This is the earthed foot of a 400 A fuse base: it carries two insulating blocks and bolts to a flat cabinet plate with two M10 screws, 25 mm apart lengthwise and 30 mm across, diagonally about its centre. From that centre, each block sits at x = ±86 mm on a 2 mm pad and is held by M5 screws from below at y = ±16, whose heads and washers are 10 mm wide and 4.7 mm high and must clear the plate; two 8 mm spigots at x = ±74, y = ±14.5 reach 2.5 mm below the pad and pass on up to 32 Nm. Pulling the fuse lifts each end with 200 N at x = ±76.5, a cable with 100 N at ±133.5; the foot may be 80 mm wide and must stay well under 400 g, indoors, with 30,000 needed a year.

The screw heads need room below, and the ends must not bend up when the fuse is pulled. A solid bar thick enough to sink the heads would weigh about 700 g, so I fold a channel from 2.5 mm S420MC steel, 205 x 55 x 8 mm.

The feet leave 5.5 mm under the web, 0.8 more than the heads need. They also raise the bending section: 200 N x 64 mm from the panel screw gives about 166 MPa through the slots, against 360 in a flat plate. Soft DC01 can yield there, from 140 MPa, and unsupported cables nearly double the stress: their 100 N x 121 mm brings it to about 322 MPa, beyond even the 280 at which the hardest DC01 yields. So in DC01 the ends could bend up at a pull, and with such cables they would. That is why I choose S420MC, which yields at no less than 420 MPa, 1.3 times the stress with cables, and still takes the 1.25 mm bend.

A progressive die pierces, bends and crops it, and zinc plating follows. S420MC springs back further than DC01, so the die overbends the feet to bring them square. The inside bend radius is 1.25 mm, half the thickness. Two staggered slots, 10.5 mm wide, give the panel screws lengthwise play. The spigot holes are 8.1 mm, close enough to take the torque with little turning. Four 4 mm holes complete the pattern.

The model, in FreeCAD:

```python
"""Channel."""

import FreeCAD as App
import Part
from FreeCAD import Vector

BLOCK_PITCH = 172
CHANNEL_L, CHANNEL_W, CHANNEL_H, CHANNEL_T = 205, 55, 8, 2.5
CHANNEL_R = 1.25  # half the thickness, the tightest bend for S420MC
SLOT_W, SLOT_RUN, SLOT_ROWS = 10.5, 16.5, 30  # NH fixing pattern, 25 x 30
SMALL_HOLE_D, SMALL_HOLE_GRID = 4, (57, 33)
SPIGOT_HOLE_D = 8.1  # for the blocks' spigots
SPIGOT_X = -12
SPIGOT_PITCH = 29
CLEARANCE_D = 5.5
BLOCK_SCREW_PITCH = 32
SLOTS = [(side * SLOT_RUN / 2, side * SLOT_ROWS / 2) for side in (-1, 1)]


def rounded_bar(width, height, radius):
    """Bar along x, standing on z = 0, with its two long top edges rounded."""
    bar = Part.makeBox(CHANNEL_L, width, height, Vector(-CHANNEL_L / 2, -width / 2, 0))
    edges = [e for e in bar.Edges
             if abs(e.CenterOfMass.z - height) < 1e-6 and abs(e.CenterOfMass.x) < 1e-6]
    return bar.makeFillet(radius, edges)


def slot(x, y):
    """Slot along x, centred on (x, y)."""
    r = SLOT_W / 2
    x0, x1 = x - SLOT_RUN / 2, x + SLOT_RUN / 2
    wire = Part.Wire([
        Part.LineSegment(Vector(x0, y - r, 0), Vector(x1, y - r, 0)).toShape(),
        Part.Arc(Vector(x1, y - r, 0), Vector(x1 + r, y, 0), Vector(x1, y + r, 0)).toShape(),
        Part.LineSegment(Vector(x1, y + r, 0), Vector(x0, y + r, 0)).toShape(),
        Part.Arc(Vector(x0, y + r, 0), Vector(x0 - r, y, 0), Vector(x0, y - r, 0)).toShape(),
    ])
    return Part.Face(wire).extrude(Vector(0, 0, CHANNEL_H))


def hole_grid(diameter, pitch_x, pitch_y):
    """Four holes, centred on the origin."""
    return [Part.makeCylinder(diameter / 2, CHANNEL_H, Vector(sx * pitch_x / 2, sy * pitch_y / 2, 0))
            for sx in (-1, 1) for sy in (-1, 1)]


channel = rounded_bar(CHANNEL_W, CHANNEL_H, CHANNEL_R + CHANNEL_T)
channel = channel.cut(rounded_bar(CHANNEL_W - 2 * CHANNEL_T, CHANNEL_H - CHANNEL_T, CHANNEL_R))

cutters = [slot(x, y) for x, y in SLOTS]
cutters += hole_grid(SMALL_HOLE_D, *SMALL_HOLE_GRID)
cutters += hole_grid(CLEARANCE_D, BLOCK_PITCH, BLOCK_SCREW_PITCH)
cutters += hole_grid(SPIGOT_HOLE_D, BLOCK_PITCH + 2 * SPIGOT_X, SPIGOT_PITCH)
channel = channel.cut(cutters)

result = channel
Part.show(result)
```
